A robot arm's cast base stands on a short pedestal. This part closes the pedestal's column at the top and is the base's seat.

Dimensions are from the column's axis, front negative.

- Column below: 120 mm square steel tube, 5 mm wall, permanently joined to this part.
- Base foot above: 170 mm wide, from 86 mm in front to 88 mm behind.
- Four M8 screws come down through 9 mm holes in the foot at x ±75, y -69 and +71, and reach 9 mm into this part.
- Two 6 mm dowels at x ±53, y -70, held to a position of 0.02 mm.
- The base is hollow over the middle 80 x 80 mm, and open below as far as 96 mm behind. This part shuts it.
- The seat must be flat once column and part are joined.
- The arm turns about an axis 20 mm in front of the column's. Hitting its end stop puts about 3,000 N m on the seat for an instant.
- Indoor use; 100 a year.

The seat has to be true after joining, and welding pulls plate out of flat. So I cut a 15 mm S235 plate by laser, weld it to the tube and only then face it to 14 mm and ream the dowel holes, in the same set-up.

Two tie rods hold the weldment down while it is faced. They pass through 6.6 mm holes in a 40 x 40 mm pad, which the cutter goes round. The pad stays 1 mm proud, inside the hollow of the base.

The plate is 200 x 208 mm, so it carries the whole foot and reaches 8 mm past the base's opening behind. All screw and dowel holes fall outside the tube and can go right through.

At the end stop, four screws about 104 mm from the arm's axis share 3,000 / (4 x 0.104) = 7.2 kN each. On 8 x 9 mm of thread that is 100 MPa, under the steel's 235 MPa, so the base stays on.

It doesn't keep its place, though. Tightened to 12 kN each, at a friction of 0.15, the screws hold only 4 x 12,000 x 0.15 x 0.104 = 750 N m by their grip. The other 2,250 N m put 2,250 / 0.106 = 21 kN on each dowel, or 750 MPa in shear, which a plain steel dowel doesn't bear. The base then turns about 0.3 degrees, until the screws meet the sides of their 9 mm holes. After a hit that hard, renew the dowels and check the arm's taught points.

The model, in FreeCAD:

```python
"""Pedestal top."""

import FreeCAD as App
import Part
from FreeCAD import Vector

CLEARANCE = {3: 3.4, 4: 4.5, 5: 5.5, 6: 6.6, 8: 9}
DOWN = Vector(0, 0, -1)
PEDESTAL_Y = 20
PEDESTAL_T = 15
PEDESTAL_W = 200
PEDESTAL_TOP_L = 208
PEDESTAL_CORNER = 4
PEDESTAL_TOP_T = PEDESTAL_T - 1  # faced after welding
HOLD_DOWN_PAD = 40
HOLD_DOWNS = [(0, -9), (0, 9)]
FOOT_BOLTS, FOOT_DOWELS, DOWEL_D = [(x, y) for x in (-75, 75) for y in (-49, 91)], [(-53, -50), (53, -50)], 6


def plain(d, spots, along, depth):
    lead = 0.01
    return [Part.makeCylinder(d / 2, depth + 2 * lead, Vector(*p) - along * lead, along) for p in spots]


def cleared(m, spots, along, depth):
    return plain(CLEARANCE[m], spots, along, depth)


def tapped(m, spots, along, depth):
    return plain(m, spots, along, depth)


def moved(spots, du, dv=0):
    return [(u + du, v + dv) for u, v in spots]


def at_z(spots, z):
    return [(x, y, z) for x, y in spots]


def block(xs, ys, zs):
    return Part.makeBox(xs[1] - xs[0], ys[1] - ys[0], zs[1] - zs[0], Vector(xs[0], ys[0], zs[0]))


def span(width, middle=0):
    return (middle - width / 2, middle + width / 2)


def oblong(xs, ys, bevel):
    (x0, x1), (y0, y1) = xs, ys
    points = [(x0 + bevel, y0), (x1 - bevel, y0), (x1, y0 + bevel), (x1, y1 - bevel),
              (x1 - bevel, y1), (x0 + bevel, y1), (x0, y1 - bevel), (x0, y0 + bevel)]
    return Part.Face(Part.makePolygon([Vector(x, y, 0) for x, y in points + points[:1]]))


PEDESTAL_DOWELS = moved(FOOT_DOWELS, 0, -PEDESTAL_Y)
PEDESTAL_TOP_HOLES = [*tapped(8, at_z(moved(FOOT_BOLTS, 0, -PEDESTAL_Y), PEDESTAL_TOP_T), DOWN, PEDESTAL_TOP_T),
                      *plain(DOWEL_D, at_z(PEDESTAL_DOWELS, PEDESTAL_TOP_T), DOWN, PEDESTAL_TOP_T)]
HOLD_DOWN_HOLES = cleared(6, at_z(HOLD_DOWNS, PEDESTAL_T), DOWN, PEDESTAL_T)


def make_pedestal_top():
    top = oblong(span(PEDESTAL_W), span(PEDESTAL_TOP_L), PEDESTAL_CORNER).extrude(Vector(0, 0, PEDESTAL_TOP_T))
    top = top.fuse(block(span(HOLD_DOWN_PAD), span(HOLD_DOWN_PAD), (0, PEDESTAL_T))).removeSplitter()
    return top.cut(PEDESTAL_TOP_HOLES + HOLD_DOWN_HOLES)


result = make_pedestal_top()
Part.show(result)
```
